Painted steel tubes that turn beside each other soon rub bare. We want one small part that keeps them apart at two places on a folding ironing board, twice each: four per board, 600,000 a year.

Both places are on 8 mm steel pins. At the first, two 25 mm leg tubes lie 11.0 mm apart and turn against each other by about 85° each time the board is opened. At the second, the end of a 12 mm tube faces a flat steel web 11.4 mm away and turns by 43°. Side loads are light. The part must turn freely at both, without lubrication, for about 1,000 openings.

One length has to suit both gaps, so the narrower one sets it. At 10.3 mm the ring has 0.35 mm of play on each side between the legs and 1.1 mm in all at the other place. Neither joint can bind, and the shop keeps a single part.

It is moulded in acetal, which runs dry against paint and steel. The 8.5 mm bore turns freely on the 8 mm pin.

The outside is 14 mm, so the wall is 2.75 mm and the ring stands wider than the 12 mm tube end it faces. The mould parts at the ring's waist, and each half tapers by 0.5° toward its end. With 600,000 a year, that plain two-part mould without slides is worth having.

The model, in CadQuery:

```python
"""Spacer."""

import cadquery as cq

TUBE_D = 25
SPACER_D, SPACER_BORE, DRAFT = 14, 8.5, 0.5
END_PLAY = 0.35

OUTER_Y, INNER_Y = 66, 30  # the pairs of legs: y off the middle
SPACER_L = OUTER_Y - INNER_Y - TUBE_D - 2 * END_PLAY

spacer = (
    cq.Workplane("XY")
    .circle(SPACER_D / 2)
    .extrude(SPACER_L / 2, taper=DRAFT)
    .mirror("XY", union=True)
    .faces(">Z")
    .workplane(origin=(0, 0, 0))
    .hole(SPACER_BORE)
)

result = spacer
```
